This piece sits on the outlet side of a 40 mm fan in a plug-in module and carries the tail that holds the connector. Distances are behind the outlet face, heights from the fan's axis.

- Fan: 40 square, bore 38, holes 3.6 mm, 32 apart. Four M2.5 screws come through from the front, end at 1.2 and must find their thread here, at 0.25 Nm.
- Tail: a tray 38.4 mm wide outside, its underside at -20. One 3 mm rivet a side at 9.3, height -14.8, with a 5.4 mm, 120 degree head that must lie flush. Tongues on the tray, 1 thick and 1.2 high at -12.5, reach to 0.2 and must stop it turning.
- A foam gasket 7.6 x 23 mm needs a seat on top, 19.2 up, centred at 8.4.
- The bay's roof is 20.4 up; a tab hangs from it at 15.5.
- Two 0.8 mm lamp leads enter from below, 12 to the right seen from the front, and lie in a 2.2 mm notch in the fan at height -17.8.
- 50 N along the axis; 100,000 a year.

The screws need a thread in thin sheet. Galvanised steel 0.8 mm thick, with spigots drawn 0.8 into the fan's holes, gives 1.6 mm of thread, 3.5 turns at 0.45 pitch; flat sheet would give fewer than two. The spigots, 3.3 mm across, also centre the piece.

At this volume a progressive die makes it in one blank. Side ribs are turned back from the plate and run on below as ears for the rivets. The ears' inner faces are 38.4 apart, so the tray fits between them. The rivet seats are sunk for the whole 120 degree head.

Two rivets on one line would let the tray swing. Notches 1.3 mm high take its 1.2 mm tongues and stop that.

On top, a 27 mm wide flap steps down by 0.8 to put the gasket's seat at 19.2. Its end is bent down 35 degrees as a lead-in under the bay's roof, and stops about 0.8 before the tab. An open slot below lets the leads in.

CAD program (CadQuery, mm):

```python
"""Rear bracket. y = 0 is the fan's inlet face, so the outlet face lies at y = 28; heights count from the fan's axis, and x runs to the right seen from the front."""

from math import cos, radians, sin, tan
import cadquery as cq

HALF = 20  # half the width over the sheet metal
T, BEND = 0.8, 0.7  # sheet and inside bend radius
THICK = 1
ZONE = T + BEND
FLAT = HALF - ZONE  # where the bends begin
PLAY = 0.1
FAN = 40
FAN_L = 28
FAN_R = 4
FAN_PITCH = 32
NOTCH_X = 12
NOTCH_Z = -17.8
NOTCH_D = 2.2
OPENING_D = 38
SIDE_NOTCHES, TOP_NOTCHES, NOTCH_W = (-12.5, 7), (-7, 7), 1  # notches in the bends
OPENING_FLAT = 17.6  # the air opening keeps clear of the bends
FAN_SCREW = 2.5
SPIGOT_H = 0.8
RIB_Y, RIB_TOP, RIB_FOOT, EAR_Y, EAR_TOP, EAR_R = 32.3, 12.7, -19.2, 41.3, -9.7, 2.5
RIVET_Y = 37.3
RIVET_Z = -14.8
RIVET_SINK = (5.4, 3.4)
RIVET_CONE = 120
FLAP_W, FLAP_HOLES, JOGGLE_Y, JOGGLE, JOGGLE_ANGLE = 27, 10.5, 30.8, 0.8, 30
LIP_Y, LIP_L, LIP_ANGLE = 41.2, 1.6, 35
TONGUE_H, TONGUE_Z = 1.2, SIDE_NOTCHES[0]  # tongues in the bracket's lower notches keep the tray from turning on its rivets


def bent(plane, points, thickness, radius):
    """Section of a sheet whose middle runs through the points."""
    section = cq.Workplane(plane).moveTo(*points[0])
    for run in (points, points[::-1]):  # up one side of the sheet and back along the other
        path = [cq.Vector(*p) for p in run]
        ways = [(b - a).normalized() for a, b in zip(path, path[1:])]
        sides = [cq.Vector(-w.y, w.x) * (thickness / 2) for w in ways]
        start, end = path[0] + sides[0], path[-1] + sides[-1]
        section = section.lineTo(start.x, start.y)
        for i, corner in enumerate(path[1:-1]):
            setback = (radius + thickness / 2) * tan(ways[i].getAngle(ways[i + 1]) / 2)
            a = corner - ways[i] * setback + sides[i]
            b = corner + ways[i + 1] * setback + sides[i + 1]
            section = section.lineTo(a.x, a.y).tangentArcPoint((b.x, b.y), relative=False)
        section = section.lineTo(end.x, end.y)
    return section.close()


def outline(*corners):
    """Polygon through corners (u, v) or (u, v, radius)."""
    points = [c[:2] for c in corners]
    shape = cq.Sketch().polygon(points + points[:1])
    for u, v, radius in (c for c in corners if len(c) == 3):
        shape = shape.reset().vertices(cq.selectors.NearestToPointSelector((u, v, 0))).fillet(radius)
    return shape.reset()


mid, plate = HALF - T / 2, FAN_L + T / 2
land = JOGGLE_Y + JOGGLE / tan(radians(JOGGLE_ANGLE))
tip = (LIP_Y + LIP_L * cos(radians(LIP_ANGLE)), mid - JOGGLE - LIP_L * sin(radians(LIP_ANGLE)))
fan_face = cq.Workplane("XZ", origin=(0, FAN_L, 0))

rib_side = outline(
    (FAN_L, RIB_FOOT),
    (EAR_Y, RIB_FOOT, EAR_R),
    (EAR_Y, EAR_TOP, EAR_R),
    (RIB_Y, EAR_TOP, T),
    (RIB_Y, RIB_TOP, 1.5),
    (FAN_L, RIB_TOP),
)
ribs = (
    bent("XY", [(-mid, EAR_Y), (-mid, plate), (mid, plate), (mid, EAR_Y)], T, BEND)
    .extrude(HALF, both=True)
    .intersect(cq.Workplane("YZ").placeSketch(rib_side).extrude(HALF, both=True))
)

lobe = [
    (FLAT, 0),
    (FLAT, RIB_TOP + T),
    (FAN / 2, RIB_TOP + 2.5),
    (FAN / 2, FAN / 2, FAN_R),
    (FLAP_W / 2 + T, FAN / 2, T / 2),
    (FLAP_W / 2 + T, FLAT - T / 2),
    (FLAP_W / 2, FLAT - T / 2),
    (FLAP_W / 2, FLAT),
]
upper = outline(*lobe, *[(-u, *rest) for u, *rest in lobe[::-1]])
flap = bent(
    "YZ",
    [(plate, FLAT - T), (plate, mid), (JOGGLE_Y, mid), (land, mid - JOGGLE), (LIP_Y, mid - JOGGLE), tip],
    T,
    BEND,
).extrude(FLAP_W / 2, both=True)
bracket = ribs.union(cq.Workplane("XZ", origin=(0, FAN_L, 0)).placeSketch(upper).extrude(-T)).union(flap)

# Air opening and notches, and the open way for the lamp's leads
opening = cq.Sketch().circle(OPENING_D / 2).rect(2 * OPENING_FLAT, 2 * OPENING_FLAT, mode="i")
slot = NOTCH_D / 2 + 2 * PLAY  # wider than the fan's notch, so that the leads bear on plastic
leads = (
    cq.Workplane("XZ", origin=(NOTCH_X, FAN_L, (NOTCH_Z - HALF) / 2))
    .rect(2 * slot, NOTCH_Z + HALF + 2 * slot)
    .extrude(-ZONE)
    .edges("|Y")
    .fillet(T)
)
bracket = (
    bracket.cut(leads)
    .copyWorkplane(fan_face)
    .placeSketch(opening)
    .cutBlind(-ZONE)
    .copyWorkplane(fan_face)
    .pushPoints([(x, z) for x in (-FLAT - ZONE / 2, FLAT + ZONE / 2) for z in SIDE_NOTCHES])
    .rect(ZONE, NOTCH_W)
    .cutBlind(-ZONE)
    .copyWorkplane(fan_face)
    .pushPoints([(x, FLAT + ZONE / 2) for x in (*TOP_NOTCHES, -FLAP_HOLES, FLAP_HOLES)])
    .rect(NOTCH_W, ZONE)
    .cutBlind(-ZONE)
    .copyWorkplane(fan_face)
    .pushPoints([(HALF, TONGUE_Z), (-HALF, TONGUE_Z)])
    .rect(2 * (T + THICK + 2 * PLAY), TONGUE_H + PLAY)
    .cutBlind(-ZONE)
)

# Countersunk rivet holes in the ears
for plane, x in (("YZ", HALF), ("ZY", -HALF)):
    bracket = bracket.copyWorkplane(cq.Workplane(plane, origin=(x, RIVET_Y, RIVET_Z))).cskHole(
        RIVET_SINK[1], RIVET_SINK[0], RIVET_CONE, depth=T
    )

# Drawn collars on the face that lies on the fan
bracket = (
    bracket.copyWorkplane(fan_face)
    .rarray(FAN_PITCH, FAN_PITCH, 2, 2)
    .circle((FAN_SCREW + T) / 2)
    .extrude(SPIGOT_H)
    .copyWorkplane(cq.Workplane("XZ", origin=(0, FAN_L - SPIGOT_H, 0)))
    .rarray(FAN_PITCH, FAN_PITCH, 2, 2)
    .hole(FAN_SCREW)
)

result = bracket
```
